On each end of a welding carriage an arm slides in and out across the chassis, and this part keeps it level. Measure x from the chassis centre.

The chassis end is 122 mm wide and has a groove 16.1 mm high and 2 mm deep along its full width. The arm has a matching channel, 16.2 mm high and 2.2 mm deep, and slides flat against the chassis. An M6 clamping screw goes through arm and rail into the chassis at x 36. An M8 limit switch with a 10 mm collar screws into the chassis at x -46.

Someone may push 50 N up or down at the tip of what the arm carries, about 200 mm beyond the chassis, when as little as 36 mm of the arm still overlaps it. Spatter and grinding dust fall on it, and paint would wear off. Make 400 a year.

The shape is a plain strip, so I saw it from cold-drawn 16 × 4 mm stainless flat bar, tolerance h11, 122 mm long, and only drill it. Such bar is never over size and at most 0.11 mm under, so it enters the groove as bought; hot-rolled bar can be half a millimetre over and would jam. Bare 304 doesn't rust where the arm rubs.

Half the thickness sits in the chassis groove and carries the load into the wall without relying on the screws. The other 2 mm stands out and guides the arm, with 0.2 mm left above it so that the arm rests on the chassis.

A 50 N push makes about 11 N m. Over 36 mm of overlap that is under 500 N at each end of the contact, which a 2 mm edge of steel takes.

Nothing may stand above the sliding face, so two M4 screws are countersunk, at x 14 and 54, on either side of the clamp. A 6.6 mm hole passes the clamping screw. At x -46 an 8.4 mm hole passes the switch, whose collar holds down that end.

The part in CadQuery (millimetres):

```python
"""Guide rail."""

import cadquery as cq

CLEAR = {3: 3.4, 4: 4.5, 5: 5.5, 6: 6.6, 8: 9}
CHASSIS_X = 61
SWITCH_X = -46
RAIL_H = 16
RAIL_T = 4
RAIL_SCREWS = (14, 54)
WING_X = 36

result = (
    cq.Workplane("XY")
    .box(2 * CHASSIS_X, RAIL_H, RAIL_T, centered=(True, True, False))
    .faces(">Z")
    .workplane(origin=(0, 0, RAIL_T))
    .pushPoints([(x, 0) for x in RAIL_SCREWS])
    .cskHole(CLEAR[4], 2.24 * 4, 90)
    .pushPoints([(WING_X, 0)])
    .hole(CLEAR[6])
    .pushPoints([(SWITCH_X, 0)])
    .hole(8.4)
)
```
